A brace ties cover, front panel and base together near the lifting handles of a sheet-metal RF box. Coordinates in mm from the case's lower front left corner: x right, y back, z up.
- Cover, underside z 176: M3 screws at x 88, y 40/112. A handle on the cover at x 150, y 81 may pull up with 200 N.
- Front panel, inner face y 2.5: M3 screws at x 91.5, z 87.5/158 and x 86, z 50/125; one M4 at x 91.5, z 17. Its own flanges run back to y 20 along cover and base.
- Base, top z 6: M4 cap screws at x 91.5, y 52/100, driven from above before the cover goes on.
- A choke fills x 122.5 to 147.5, y 122.5 to 147.5, at up to 4.4 kV peak. Stay 10 mm away.
- Indoors, 5 to 40 °C; 300 per year.

A handle on a thin cover would bow it upward, so the pull needs a short path to the base. An upright sheet gives that path, loaded along its own plane. Taking all 200 N, the rear M3 cover screw would carry 200 x 41 / 72 = 114 N, little for an M3.

It is 2.5 mm 5052 aluminium, laser cut and folded, with flanges at top, bottom and front for the three neighbours. The top and front flanges are 26 mm deep. At 20 mm, the front one would end at x 84.5 and cut into its nuts at x 86. The foot needs only 20 mm.

Top and bottom flanges start at y 22.5, 2.5 mm behind the front panel's own. Two 8 mm holes in the top one pass the foot screws and their driver.

All flanges point left, away from the choke. The plain face at x 104.5 leaves 18 mm of air to it.

The part in FreeCAD (millimetres):

```python
"""Rib. Ties cover, front and base together near the lifting handles."""

import FreeCAD as App
import Part
from FreeCAD import Vector
import math

H = 178
BASE_T, COVER_T, WALL = 6, 2, 2.5
TOP = H - COVER_T
WALL_H, MID = TOP - BASE_T, (TOP + BASE_T) / 2
BEND, FLANGE = 2 * WALL, 20  # outside radius and depth of the walls' flanges
INSET = 13  # screw lines, from a wall's outer face
LEVELS = (17, 87.5, 158)  # screws of the inner walls
RIB_X = 104.5
RIB_L = 140
CLEAR = {2.5: 2.9, 3: 3.4, 4: 4.5, 5: 5.5, 6: 6.6}
CLINCH = {3: 4.2, 4: 5.4}  # holes for clinch nuts and standoffs
ACCESS_D = 8  # passes screw and driver through a top flange to the foot below
YN = Vector(0, -1, 0)
ZP = Vector(0, 0, 1)
EAST = 0
NORTH = 90
SOUTH = 270

# The rib's place in the case: its z points along -x, its y points up
RIB = App.Placement(Vector(RIB_X, WALL + RIB_L / 2, MID),
                    App.Rotation(YN, ZP, Vector(-1, 0, 0), "ZXY"))
COVER_SEATS = [Vector(88, y, H) for y in (40, 112)]
FOOT_SEATS = [Vector(RIB_X - INSET, y, BASE_T + WALL) for y in (52, 100)]
RIB_SEATS = ([Vector(RIB_X - INSET, 0, z) for z in LEVELS[1:]]
             + [Vector(86, 0, z) for z in (50, 125)])
BOND_SEATS = [Vector(RIB_X - INSET, 0, LEVELS[0])]


def raised(places, z):
    return [p + Vector(0, 0, z) for p in places]


def holes(piece, places, way, d):
    """Drills through a flange at the case's places, as seen from a piece that stands at piece."""
    inverse = piece.inverse()
    axis = inverse.Rotation.multVec(way)
    return [Part.makeCylinder(d / 2, 3 * BEND, inverse.multVec(p) + axis * BEND, axis * -1)
            for p in places]


def flange(place, length, depth, t):
    """A square bend of inside radius t that leaves the sheet along x and rises along z."""
    def at(x, z):
        return Vector(x, -length / 2, z)

    c = math.sqrt(0.5)
    profile = Part.Wire([
        Part.Arc(at(0, 0), at(2 * t * c, 2 * t * (1 - c)), at(2 * t, 2 * t)).toShape(),
        Part.LineSegment(at(2 * t, 2 * t), at(2 * t, depth)).toShape(),
        Part.LineSegment(at(2 * t, depth), at(t, depth)).toShape(),
        Part.LineSegment(at(t, depth), at(t, 2 * t)).toShape(),
        Part.Arc(at(t, 2 * t), at(t * c, t * (2 - c)), at(0, t)).toShape(),
        Part.LineSegment(at(0, t), at(0, 0)).toShape(),
    ])
    bend = Part.Face(profile).extrude(Vector(0, length, 0))
    return bend.transformed(place.toMatrix())


def tray(w, h, flanges):
    """A wall w x h over its bends; flanges: side, how much shorter at each end, depth."""
    wall = Part.makeBox(w - 2 * BEND, h - 2 * BEND, WALL, Vector(BEND - w / 2, BEND - h / 2, 0))
    bends = []
    for side, short, depth in flanges:
        along, across = (w, h) if side % 180 else (h, w)
        place = (App.Placement(Vector(0, 0, 0), App.Rotation(ZP, side))
                 * App.Placement(Vector(across / 2 - BEND, 0, 0), App.Rotation()))
        bends.append(flange(place, along - 2 * short, depth, WALL))
    return wall.multiFuse(bends).removeSplitter()


def foot_holes(piece, places):
    return (holes(piece, places, ZP, CLEAR[4])
            + holes(piece, raised(places, WALL_H - WALL), ZP, ACCESS_D))


rib = tray(RIB_L, WALL_H, [(NORTH, FLANGE, 26), (SOUTH, FLANGE, FLANGE), (EAST, BEND, 26)])
drills = holes(RIB, COVER_SEATS, ZP, CLINCH[3])
drills += holes(RIB, RIB_SEATS, YN, CLINCH[3])
drills += holes(RIB, BOND_SEATS, YN, CLINCH[4])
drills += foot_holes(RIB, FOOT_SEATS)

result = rib.cut(drills)
Part.show(result)
```
